- Engine air intake on a 1:50 model crane, purely for looks: a lying canister with a rain cap and a pipe that goes down into the deck.
- Used in two places on each model, so 20,000 a year.
- Stands on a flat painted zinc wall, 1.5 mm thick, with two 2.45 mm holes 3.6 mm apart. The wall's far side is open during assembly.
- Free length from the first hole's centre: 7.2 mm toward the second hole, 8 mm the other way.
- Bright metal finish. It must survive dusting and an occasional knock, and must not turn or work loose.

Two holes already stop it from turning, so the piece carries its own fastening: two 2.2 mm studs, cast on and peened over behind the wall. Their 3.4 mm heads just fit side by side at 3.6 mm.

Zinc die casting gives canister, cap, pipe and studs in one shot, and takes copper and nickel plating. The die parts lengthwise through the middle, so the round canister, the cap and the bent pipe all release without slides.

The canister is 6 mm in diameter and 9.5 mm long over its slightly coned ends. A 2.2 mm pipe leaves its end, bends down and meets the deck, where it also steadies the piece. Overall it reaches 7.6 mm behind the first stud and about 7 mm ahead of it, inside the room. A flat foot 3 mm wide under the canister closes the gap to the wall. The cap stands 10.2 mm high.

The part in CadQuery (millimetres):

```python
"""Air cleaner."""

import cadquery as cq

WALL = 1.5
STUD_D = 2.2
STUD_HEAD_D = 3.4
STUD_HEAD = 0.7
CLEANER_D, CLEANER_L, CLEANER_STUDS = 6, 9.2, [(0, 0), (3.6, 0)]


def outline(points, corners, radius):
    """A closed profile with the selected corners rounded."""
    return cq.Sketch().polygon([*points, points[0]]).vertices(corners).fillet(radius)


def studs(points, peened, grip=WALL):
    """Studs through a wall of that grip: as cast, or peened over."""
    if not peened:
        tail = grip + STUD_HEAD * (STUD_HEAD_D / STUD_D) ** 2
        return cq.Workplane("XY").pushPoints(points).circle(STUD_D / 2).extrude(-tail)
    heads = (
        cq.Workplane("XY", origin=(0, 0, -grip))
        .pushPoints(points)
        .circle(STUD_HEAD_D / 2)
        .extrude(-STUD_HEAD)
    )
    return cq.Workplane("XY").pushPoints(points).circle(STUD_D / 2).extrude(-grip).union(heads)


peened = True

r, back, pipe = CLEANER_D / 2, -2.3, 1.1

elbow = (
    cq.Workplane("YZ", origin=(back - 2, 0, r + 0.3))
    .circle(pipe)
    .revolve(90, (0, -2.2, 0), (-1, -2.2, 0))
)
inlet = cq.Workplane("YZ", origin=(back - 2, 0, r + 0.3)).circle(pipe).extrude(3)
downpipe = cq.Workplane("XY", origin=(back - 4.2, 0, 0)).circle(pipe).extrude(r - 1.9)

drum_profile = outline(
    [(back - 0.15, 0), (back, r), (back + CLEANER_L, r), (back + CLEANER_L + 0.15, 0)],
    "not <Y",
    0.4,
)
drum = (
    cq.Workplane("XZ", origin=(0, 0, r + 0.2))
    .placeSketch(drum_profile)
    .revolve(360, (0, 0, 0), (1, 0, 0))
)

# rain cap
cap_profile = outline(
    [(0, 5.5), (1.4, 5.5), (1.4, 7.2), (3.1, 7.5), (3.1, 8.6), (2, 9.8), (0, 10.2)],
    "not <X",
    0.4,
)
cap = cq.Workplane("XZ").placeSketch(cap_profile).revolve(360, (0, 0, 0), (0, 1, 0))

foot = cq.Workplane("XY", origin=(back + 0.6, 0, 0)).box(
    CLEANER_L - 1.2, 3, 1, centered=(False, True, False)
)

result = (
    drum.union(inlet)
    .union(elbow)
    .union(downpipe)
    .union(cap)
    .union(foot)
    .union(studs(CLEANER_STUDS, peened))
)
```
